When the operator's hands are needed elsewhere, the crane's pendant control hangs on the side of the turret. Design what it hangs on.

The turret's side is a 15 mm steel plate with an M10 thread right through. The boom moves close behind it, so nothing may stand out on the inner face. The pendant weighs 1.1 kg. It has a ring 6 mm thick with a 20 mm hole, and a body 56 mm deep that must hang clear of the plate. It must slip on and off with one hand and stay on while the crane travels. Allow for a 100 N tug on its cable at the outer end. Rain and site dust. One per crane, 20 a year.

A round peg screwed into the plate does this, so I turn it from free-cutting steel and zinc plate it.

It stands out 80 mm. The ring hangs on a 12 mm shank between two collars. The outer collar, 18 mm across, keeps it on over bumps, yet passes the 20 mm hole with 1 mm to spare all round. There is room to hang the ring 64 mm out, where half the pendant's depth, 28 mm, stays well off the plate. But the ring can slide in along the shank. With an inner collar only 6 mm long its middle would come to 9 mm from the plate, 19 mm too near for a body that hangs straight. So the inner collar is 30 mm long and 24 mm across, too wide for the ring to ride over; the ring's middle stops 33 mm out and leaves the body 5 mm clear. The collar is no longer than that because the pendant's spare cable hangs in a coil over the shank, just outside it.

The inner collar seats on the plate. The M10 end is 14 mm long, 1 mm short of the inner face. Its weakest place is the 7.8 mm undercut behind the collar: 100 N at 74 mm is 7.4 N m, about 160 MPa even if the collar gives no help.

A 4 mm cross hole takes a tommy bar for tightening, so the shank needs no flats.

CAD program (CadQuery, mm):

```python
"""Pendant peg."""

import cadquery as cq

PEG_L = 80
COLLAR_D, COLLAR_L = 24, 30  # the inner collar: too wide for the ring's 20 hole, it keeps the pendant off the plate

peg = (
    cq.Workplane("XZ")
    .polyline([
        (0, -14), (4, -14), (5, -13), (5, -3), (3.9, -3), (3.9, 0),
        (COLLAR_D / 2, 0), (COLLAR_D / 2, COLLAR_L), (6, COLLAR_L),
        (6, PEG_L - 6), (9, PEG_L - 6), (9, PEG_L - 1), (8, PEG_L), (0, PEG_L),
    ])
    .close()
    .revolve(360, (0, 0, 0), (0, 1, 0))
)
tommy_hole = cq.Workplane("YZ", origin=(0, 0, PEG_L - 30)).circle(4 / 2).extrude(10, both=True)
peg = peg.cut(tommy_hole)  # for a tommy bar

result = peg
```
